- Lifts one corner of a beginner's quadcopter: 1.7 N at 3,600 rpm, 2.7 N at 4,600 rpm, with at most 0.044 N m. Turns clockwise seen from above.
- Datum: the nut's face; distances down toward the craft.
- Nut: 8 mm flange at 0, stopped by a shoulder on the 4 mm shaft.
- Driving key, 10 x 7 mm, ends at 5. A 1.5 x 12 mm pin lies along it at 7.4. A skirt round it, 16.3 mm across, ends at 9.65.
- Cover cap: rim 14.4 mm outside and 12 mm inside, resting at 0. Two claws, 3.1 mm wide, between radii 5.2 and 6.25, square to the key; their barbs stand out 0.4 mm and catch at 5, and their tips end at 6.8.
- The pod's roof, 45 mm across, lies at 16. Pods for this hand carry a raised dot.
- Neighbouring rotors are 260 mm away; keep the diameter under 250 mm.
- It will hit grass and furniture. 200,000 a year.

Strikes are certain, so the blades should bend and spring back. Polypropylene does that, and hub and two blades come out of one mould.

The diameter is 238 mm, which leaves 22 mm between neighbouring tips. The blade is widest, about 28 mm seen from above, at about 35 mm radius and set at about 21 degrees. By 104 mm radius it has narrowed to 13.5 mm and about 13 degrees, as the air meets the faster tip at a flatter angle. Thickness falls from 1.9 to 1.2 mm over the same length. The blades pass more than 4 mm from the pod.

The hub's web is 5 mm, exactly the space between key and nut. A 12.6 x 7.25 mm pocket takes the key and its pin. Two windows let the cap's claws through. A ring is cored out round the nut's seat and crossed by two spokes; one takes the gate, so nut and cap both seat flat.

A dot 0.6 mm high on each blade matches the pod's.

CAD program (FreeCAD, mm):

```python
"""Propeller CW, drawn upside down: the nut's face is at z = 12, and +z runs toward the craft."""

import math

import FreeCAD as App
import Part
from FreeCAD import Vector

DRAFT = 1
PIN_DRAFT = 0.6
LEAD_IN = 0.4
GATE_LAND = 1.8  # the width of a face that takes a pin gate
PIP_D = 2.6
PIP_H = 0.6
BLADE_PIP_R = 18
SHAFT_NECK_Z = 12
HUB_BORE_D = 4.05
CROSS_PIN = (1.5, 12)
KEY = (10, 7)
PROP_R, HUB_D, HUB_Z, HUB_WEB_Z = 119, 16.6, (SHAFT_NECK_Z, 21.4), 17
BLADE_ROWS = [
    (5, 4.3, 15.0, -4.3, 19.0, 3.0),
    (14, 5.6, 14.4, -6.6, 20.0, 2.8),
    (23, 8.2, 13.7, -13.0, 23.0, 2.2),
    (32, 11.0, 13.2, -18.2, 24.8, 1.9),
    (41, 10.4, 13.1, -16.2, 23.0, 1.8),
    (54, 9.6, 13.0, -14.3, 21.3, 1.7),
    (70, 8.6, 13.0, -12.0, 19.2, 1.5),
    (87, 7.5, 13.0, -9.5, 17.4, 1.3),
    (104, 6.4, 13.0, -7.1, 16.0, 1.2),
    (121, 5.3, 13.0, -4.7, 14.9, 1.1),
]
BLADE_EDGE_T, BLADE_CAMBER, BLADE_TIP_R = 0.8, 0.05, 4
CAP_PROFILE = [(0, 0), (2.7, 1), (4.8, 5), (7.2, HUB_Z[0])]
CLAW_Y = 6.25
CLAW_T = 1.05
CLAW_W = 3
CLAW_BARB = 0.4
NUT_FLANGE = (8, 0.8)
ORIGIN, Z_AXIS = Vector(0, 0, 0), Vector(0, 0, 1)


def slope(degrees):
    return math.tan(math.radians(degrees))


def post(d, tip_z, root_z, at=(0, 0), draft=PIN_DRAFT):
    """A boss or core pin that is d across at its tip and grows toward its root."""
    length = abs(root_z - tip_z)
    return Part.makeCone(d / 2, d / 2 + length * slope(draft), length, Vector(*at, tip_z), Vector(0, 0, root_z - tip_z))


def lead_in(d, mouth_z, way, at=(0, 0)):
    """The countersink of a bore that runs from its mouth up (1) or down (-1)."""
    return post(d - LEAD_IN, mouth_z + way * 1.5 * LEAD_IN, mouth_z, at, 45)


def pip(at, face_z):
    """A low, round dot on a face that looks toward -z."""
    return post(PIP_D - 2 * PIP_H, face_z - PIP_H, face_z + PIP_H, at, 30)


def block(x0, x1, y0, y1, root_z, tip_z, draft=DRAFT):
    """A block which narrows from its root to its tip."""
    wires = []
    for z, i in ((root_z, 0), (tip_z, abs(tip_z - root_z) * slope(draft))):
        corners = [(x0 + i, y0 + i), (x1 - i, y0 + i), (x1 - i, y1 - i), (x0 + i, y1 - i), (x0 + i, y0 + i)]
        wires.append(Part.makePolygon([Vector(x, y, z) for x, y in corners]))
    return Part.makeLoft(wires, True, True)


def rounded_rectangle(length, width, radius, z):
    x, y = length / 2 - radius, width / 2 - radius
    centres = [(x, y), (-x, y), (-x, -y), (x, -y)]
    arcs = [Part.makeCircle(radius, Vector(cx, cy, z), Z_AXIS, 90 * k, 90 * k + 90) for k, (cx, cy) in enumerate(centres)]
    edges = []
    for k, arc in enumerate(arcs):
        following = arcs[(k + 1) % 4]
        edges += [arc, Part.makeLine(arc.Vertexes[-1].Point, following.Vertexes[0].Point)]
    return Part.Wire(edges)


def mirrored(*shapes):
    return [*shapes, *(shape.mirror(ORIGIN, Vector(0, 1, 0)) for shape in shapes)]


def both_blades(shape):
    return [shape, shape.rotated(ORIGIN, Z_AXIS, 180)]


def blend(rows, t):
    """The row at t on the smooth curve that the rows guide; the first and the last row only set its end slopes."""
    k = min(max(int(t), 0), len(rows) - 4)
    u = t - k
    weights = ((1 - u) ** 3, 3 * u**3 - 6 * u * u + 4, -3 * u**3 + 3 * u * u + 3 * u + 1, u**3)
    return [sum(w * v for w, v in zip(weights, column)) / 6 for column in zip(*rows[k : k + 4])]


def stations(rows, steps):
    """Close, even sections from the first row to the last."""
    ends = [[2 * a - b for a, b in zip(rows[i], rows[j])] for i, j in ((0, 1), (-1, -2))]
    return [blend([ends[0], *rows, ends[1]], k / steps) for k in range((len(rows) - 1) * steps + 1)]


def row_at(rows, first):
    k = min(max(sum(row[0] <= first for row in rows), 1), len(rows) - 1)
    u = (first - rows[k - 1][0]) / (rows[k][0] - rows[k - 1][0])
    return [a + (b - a) * u for a, b in zip(rows[k - 1], rows[k])]


def blade_line(row, lift):
    """Leading edge, middle and trailing edge of a blade's section: lift is 1 on its belly face and -1 on its top."""
    r, lead_y, lead_z, trail_y, trail_z, thickness = row
    camber = BLADE_CAMBER * (lead_y - trail_y)
    edge = lift * max(BLADE_EDGE_T, thickness - 1.4) / 2
    return [
        Vector(r, lead_y, lead_z + edge),
        Vector(r, (lead_y + trail_y) / 2, (lead_z + trail_z) / 2 - camber + lift * thickness / 2),
        Vector(r, trail_y, trail_z + edge),
    ]


def blade():
    sections = []
    for row in stations(BLADE_ROWS, 2):
        top, belly = blade_line(row, -1), blade_line(row, 1)
        sections.append(Part.Wire([
            Part.Arc(*top).toShape(),
            Part.makeLine(top[2], belly[2]),
            Part.Arc(*belly[::-1]).toShape(),
            Part.makeLine(belly[0], top[0]),
        ]))
    one = Part.makeLoft(sections, True, False, False, 8)
    _, lead_y, _, trail_y, *_ = row_at(BLADE_ROWS, PROP_R - BLADE_TIP_R)
    outline = [(PROP_R - 12, trail_y - 3), (PROP_R, trail_y + 0.9), (PROP_R, lead_y - 0.6), (PROP_R - 12, lead_y + 3), (0, 30), (0, -30), (PROP_R - 12, trail_y - 3)]
    tip = Part.Face(Part.makePolygon([Vector(x, y, 0) for x, y in outline])).extrude(Vector(0, 0, 30))
    corners = [e for e in tip.Edges if e.BoundBox.ZLength > 29 and e.CenterOfMass.x > PROP_R - 1]
    return one.common(tip.makeFillet(BLADE_TIP_R, corners))


def propeller_body():
    """Turns clockwise, seen from above in flight. The hub's web is as long as the shank between the key and the shaft's shoulder."""
    low, high = HUB_Z
    profile = [(0, low), (CAP_PROFILE[-1][0], low), (HUB_D / 2 - 0.1, low + 1.8), (HUB_D / 2, HUB_WEB_Z), (HUB_D / 2 - 0.1, high), (0, high), (0, low)]
    hub = Part.Face(Part.makePolygon([Vector(r, 0, z) for r, z in profile])).revolve(ORIGIN, Z_AXIS, 360)
    body = hub
    for one in both_blades(blade()):
        body = body.fuse(one)
    body = body.removeSplitter()

    wall_y = KEY[1] / 2 + 1.3
    recess = post(HUB_D - 2.6, HUB_WEB_Z, high + 1).cut(block(-9, 9, -wall_y, wall_y, HUB_WEB_Z - 1, high + 2))

    # the pocket for the key and its pin
    length, width, radius = CROSS_PIN[1] + 0.6, KEY[1] + 0.25, 2
    inset = (high - HUB_WEB_Z) * slope(PIN_DRAFT)
    pocket = Part.makeLoft([
        rounded_rectangle(length, width, radius, high),
        rounded_rectangle(length - 2 * inset, width - 2 * inset, radius - inset, HUB_WEB_Z),
    ], True, True)

    # cored round the seat of the nut
    core = Part.makeCylinder(CAP_PROFILE[-1][0] - 1.3, 2.9, Vector(0, 0, low))
    core = core.cut(Part.makeCylinder(NUT_FLANGE[0] / 2 + 0.1, 2.9, Vector(0, 0, low)))
    # two spokes; one takes the gate, between the nut and the cap's rim
    core = core.cut(Part.makeBox(HUB_D, GATE_LAND, 2.9, Vector(-HUB_D / 2, -GATE_LAND / 2, low)))

    claws = mirrored(block(-CLAW_W / 2 - 0.15, CLAW_W / 2 + 0.15, CLAW_Y - CLAW_T - CLAW_BARB - 0.05, CLAW_Y + 0.08, low, HUB_WEB_Z, PIN_DRAFT))
    bore = Part.makeCylinder(HUB_BORE_D / 2, 6, Vector(0, 0, low))
    for tool in (recess, pocket, core, *claws, bore, lead_in(HUB_BORE_D, HUB_WEB_Z, -1)):
        body = body.cut(tool)
    return body.removeSplitter()


_, (_, y, z), _ = blade_line(row_at(stations(BLADE_ROWS, 2), BLADE_PIP_R), -1)
propeller = propeller_body()
for dot in both_blades(pip((BLADE_PIP_R, y), z)):
    propeller = propeller.fuse(dot)

result = propeller.removeSplitter()
Part.show(result)
```
